- Trips two limit switches at the ends of a slow, powered forearm rotation, 90° each way from the middle.
- Datum: the output shaft's axis. Angles are counted in the drive's housing, with the shaft in the middle of its range and its flat facing 0°.
- Shaft: 16 mm in diameter, with a flat 7 mm from the axis. From its shoulder there is 8 mm of room along the axis.
- Switch rollers: 4.8 mm in diameter, 3 mm wide, 0.7 to 3.7 mm from the shoulder. When they switch they stand at 221.5° and 334.5°.
- Roller centres from the axis: 13.0 mm at rest, 15.2 mm when switching, 16.0 mm at the lever's stop.
- Each switch must trip 3° past its end of the range, and never be driven against its stop.
- Loads are the switches' springs only. Dry, indoors. 150 a year.

One lobe can serve both switches, since it swings to one at each end. It is centred at 98°, opposite the middle between the two rollers, so both trip alike.

The radii follow from the rollers. At rest a roller's surface is 10.6 mm from the axis, so a base circle of 10.5 mm leaves it free. The lobe's top is at 13.2 mm, which lifts the roller's centre to 15.6 mm, half way between switching and the stop. The top spans 26° to each side before rounding. Straight flanks run off tangent to the base circle, and the corners are rounded to 3 mm, so the roller climbs without a step.

Acetal runs dry against a roller and is easily milled in this number. The bore is 15.9 mm with a flat: a light press on the shaft, with the angle set by the flat. The flat doesn't tell the two faces apart, though: the cam also goes on upside down. The lobe then stands at 262°, and the switches trip about 10° and 42° from the middle instead of 93°. So the face away from the shoulder (z = 7 in the program) has a dimple, 2 mm wide and 1 mm deep, 10.5 mm from the axis at 98°; the cam is pressed on with the dimple in sight. The dimple's floor stays 2.3 mm clear of the rollers' track. The thickness is 7 mm, which covers the rollers' full width.

CAD program (CadQuery, mm):

```python
"""Wrist cam."""

import math
import cadquery as cq

CAM_T = 7
CAM_BASE = 10.5
CAM_LOBE = 13.2
CAM_NOSE = 3
MARK_D = 2
MARK_DEPTH = 1
MARK_R = 10.5  # from the axis
BORE_R = 7.95
BORE_FLAT = 7  # from the axis


def polar(r, angle):
    return (r * math.cos(math.radians(angle)), r * math.sin(math.radians(angle)))


middle = 98
half = 26

flank = math.degrees(math.acos(CAM_BASE / CAM_LOBE))
cam = (
    cq.Workplane("XY")
    .moveTo(*polar(CAM_BASE, middle - half - flank))
    .lineTo(*polar(CAM_LOBE, middle - half))
    .threePointArc(polar(CAM_LOBE, middle), polar(CAM_LOBE, middle + half))
    .lineTo(*polar(CAM_BASE, middle + half + flank))
    .threePointArc(polar(CAM_BASE, middle + 180), polar(CAM_BASE, middle - half - flank))
    .close()
    .extrude(CAM_T)
    .edges("|Z")
    .filter(lambda e: math.hypot(e.Center().x, e.Center().y) > CAM_LOBE - 0.01)
    .fillet(CAM_NOSE)
)

flat_y = math.sqrt(BORE_R**2 - BORE_FLAT**2)
bore = (
    cq.Workplane("XY")
    .moveTo(BORE_FLAT, flat_y)
    .threePointArc((-BORE_R, 0), (BORE_FLAT, -flat_y))
    .close()
    .extrude(CAM_T)
)

# dimple in the face that stays in sight on the shaft
dimple = (
    cq.Workplane("XY")
    .workplane(offset=CAM_T - MARK_DEPTH)
    .moveTo(*polar(MARK_R, middle))
    .circle(MARK_D / 2)
    .extrude(MARK_DEPTH)
)

result = cam.cut(bore).cut(dimple)
```
